Wanted: the propeller for two of a toy quadcopter's four rotors, turning clockwise seen from above. It should lift 0.25 N at 5,000 rpm for no more than 2.8 mN m, and run up to 6,350 rpm.

Heights are from the spindle's top, z = 0. The spindle is 3.8 mm round with one flat 1.55 mm from its axis, and its seat is 6.2 mm long, down to a wider collar. A 1.4 × 4 screw with a 2.7 × 1.15 mm head holds the propeller down and needs 3 mm of thread in the spindle. The housing below reaches z = −7.3. A guard stands at 71 mm radius; it may be pushed in by 11 mm. The next rotor's axis is 147 mm away.

It will hit furniture and fingers, so tips must be blunt and blades should bend before they break. Owners replace it themselves. Production is 400,000 a year.

PP bends and recovers where a stiffer plastic would snap, and it is light. Spin stress is small: at 40 m/s tip speed it is about 900 × 40² / 2 = 0.7 MPa.

The radius is 59.5 mm, which uses the room left inside a pushed-in guard. A large disc needs the least power for its lift. Three blades share it, each with a straight leading edge and a chord that falls from 19 mm to 11 at the tip. The angle falls from 19.5° at 16 mm radius to about 10° at the tip, a pitch near 60 mm over the outer part. Blades thin from 1.2 mm by the hub to 0.73, which still fills in the mould. The tip's corners are rounded to 3.5 and 2 mm.

The socket has 0.1 mm of play and a flat to take the torque. Its floor is 1 mm thick, so the screw keeps 3 mm of thread, and the head sits in a recess. Lift remains to be tested.

The other two rotors carry the mirror image of this propeller on the same spindle, and without a mark nothing on the part tells an owner which is which. The wrong one pushes its corner down and tips the craft over, so a raised R, for right-hand turning, stands on top of one blade near the hub, 2 mm high and 0.2 mm proud. An owner fits the same letter as came off. The R weighs 0.4 mg and sits at 10 mm radius, so at 6,350 rpm it pulls sideways with less than 2 mN. The other propeller's designer is asked for an L of the same size in place of the R, which would read backwards if it were mirrored with the rest.

The part in CadQuery (millimetres):

```python
"""Propeller CW. Here z = 0 is the top of the hub, 2 mm above the spindle's top."""

import math
import cadquery as cq

DRAFT = 1
SMALL_SCREW = (1.4, 4, 2.7, 1.15)
SMALL_CLEAR = 1.6
SEAT_D = 3.8
SEAT_FLAT = 1.55
SEAT_L = 6
SEAT_PLAY = 0.1
PROP_R = 59.5
BLADES = 3
HUB_D, HUB_H, STEM_D, HEAD_RECESS, HUB_FLOOR = 8, 3, 5.6, 1, 1
LEADING_Y, LEADING_Z, CAMBER, BLADE_EDGE = -4, -0.9, 0.03, 0.72
BLADE_PLAN = [(1.8, -3.2), (9, LEADING_Y), (PROP_R - 0.3, LEADING_Y), (PROP_R, 6.7), (15, 14.8), (1.8, 2)]
BLADE = [(1, 19, 13, 1.5), (8, 19, 17, 1.2), (16, 18.6, 19.5, 0.9), (30, 16, 16, 0.76), (45, 13.3, 12, 0.74), (61, 10.4, 9.5, 0.73)]
# Raised R: the middle of its bowl on the blade, how far it stands proud, the opening in the bowl, and its outline from there
LETTER_AT, LETTER_T, LETTER_BOWL = (10, 1.5), 0.2, (0.6, 0.4)
LETTER = [(-0.7, -1.4), (-0.3, -1.4), (-0.3, -0.6), (0.25, -1.4), (0.75, -1.4), (0.25, -0.6), (0.7, -0.6), (0.7, 0.6), (-0.7, 0.6)]


def tan(degrees):
    return math.tan(math.radians(degrees))


def pillar(d, z0, z1, draft=DRAFT):
    """A round boss or hole, d across at z0, that widens toward z1."""
    radii = [d / 2, d / 2 + abs(z1 - z0) * tan(draft)][:: 1 if z1 > z0 else -1]
    return cq.Workplane(obj=cq.Solid.makeCone(*radii, abs(z1 - z0), cq.Vector(0, 0, min(z0, z1))))


def stations(rows, count):
    """Rows at even steps, on curves through the given ones that never overshoot."""
    rates = [[(v - u) / (b[0] - a[0]) for u, v in zip(a, b)] for a, b in zip(rows, rows[1:])]
    inner = [[2 * p * q / (p + q) if p * q > 0 else 0 for p, q in zip(a, b)] for a, b in zip(rates, rates[1:])]
    slopes, out = [rates[0], *inner, rates[-1]], []
    for i in range(count):
        x = rows[0][0] + (rows[-1][0] - rows[0][0]) * i / (count - 1)
        k = max(j for j in range(len(rows) - 1) if rows[j][0] <= x)
        h = rows[k + 1][0] - rows[k][0]
        t = (x - rows[k][0]) / h
        out.append([(1 - t) ** 2 * ((1 + 2 * t) * a + t * h * p) + t * t * ((3 - 2 * t) * b + (t - 1) * h * q) for a, b, p, q in zip(rows[k], rows[k + 1], slopes[k], slopes[k + 1])])
    return out


def seat(play):
    """The round seat with one flat that drives the propeller."""
    bottom = -HEAD_RECESS - HUB_FLOOR - SEAT_L
    flat = cq.Workplane("XY", origin=(SEAT_FLAT + play / 2, 0, bottom)).box(SEAT_D, SEAT_D, SEAT_L, centered=(False, True, False))
    return cq.Workplane("XY", origin=(0, 0, bottom)).circle((SEAT_D + play) / 2).extrude(SEAT_L).cut(flat)


def camber_line(r, chord, angle, lift=0.0, edge=0.0):
    """Control points across the blade at radius r, a little past both its edges."""
    ys = (LEADING_Y - 1, LEADING_Y + chord / 2, LEADING_Y + chord + 1)
    lead, trail = (edge * math.hypot(1, tan(angle) + way * 4 * CAMBER) - 4 * CAMBER for way in (-1, 1))
    rises = (lead, 2 * (CAMBER * chord + lift) - (lead + trail) / 2, trail)
    return [cq.Vector(r, y, LEADING_Z - (y - LEADING_Y) * tan(angle) + rise) for y, rise in zip(ys, rises)]


def blade_outline():
    plan = cq.Workplane("XY", origin=(0, 0, -12)).polyline(BLADE_PLAN).close().extrude(13)
    for corner, radius in zip(BLADE_PLAN[1:5], (20, 3.5, 2, 2)):
        plan = plan.edges("|Z").edges(cq.selectors.NearestToPointSelector((*corner, -5.5))).fillet(radius)
    return plan


def letter_outline():
    """The R that tells this propeller from its mirror image, upright as seen from above."""
    return (
        cq.Workplane("XY", origin=(*LETTER_AT, -12))
        .polyline(LETTER).close()
        .moveTo(0, 0).rect(*LETTER_BOWL)
        .extrude(13)
    )


def propeller_socket():
    floor = -HEAD_RECESS - HUB_FLOOR
    return (
        seat(SEAT_PLAY)
        .union(pillar(SEAT_D + SEAT_PLAY, floor - SEAT_L + 0.3, floor - SEAT_L, 30))
        .union(cq.Workplane("XY", origin=(0, 0, floor)).circle(SMALL_CLEAR / 2).extrude(HUB_FLOOR))
    )


def make_propeller_cw():
    """Turns clockwise seen from above: the straight edge leads."""
    sections = []
    for r, chord, angle, thick in stations(BLADE, 13):
        back, face = (camber_line(r, chord, angle, side * thick / 2, side * BLADE_EDGE / 2) for side in (1, -1))
        sections.append(cq.Wire.assembleEdges([
            cq.Edge.makeBezier(back),
            cq.Edge.makeLine(back[2], face[2]),
            cq.Edge.makeBezier(face[::-1]),
            cq.Edge.makeLine(face[0], back[0]),
        ]))
    blade = cq.Workplane(obj=cq.Solid.makeLoft(sections)).intersect(blade_outline())
    # cut from a raised copy of the blade, so that it follows the slope
    letter = blade.translate((0, 0, LETTER_T)).intersect(letter_outline())

    propeller = (
        cq.Workplane("XY", origin=(0, 0, -HUB_H))
        .circle(HUB_D / 2).extrude(HUB_H)
        .faces(">Z").edges().fillet(0.4)
        .union(pillar(STEM_D, -HEAD_RECESS - HUB_FLOOR - SEAT_L, -HUB_H))
    )
    for i in range(BLADES):
        propeller = propeller.union(blade.rotate((0, 0, 0), (0, 0, 1), i * 360 / BLADES))
    return (
        propeller
        .union(letter)
        .cut(pillar(SMALL_SCREW[2] + 0.7, -HEAD_RECESS, 0, 3))
        .cut(propeller_socket())
    )


result = make_propeller_cw()
```
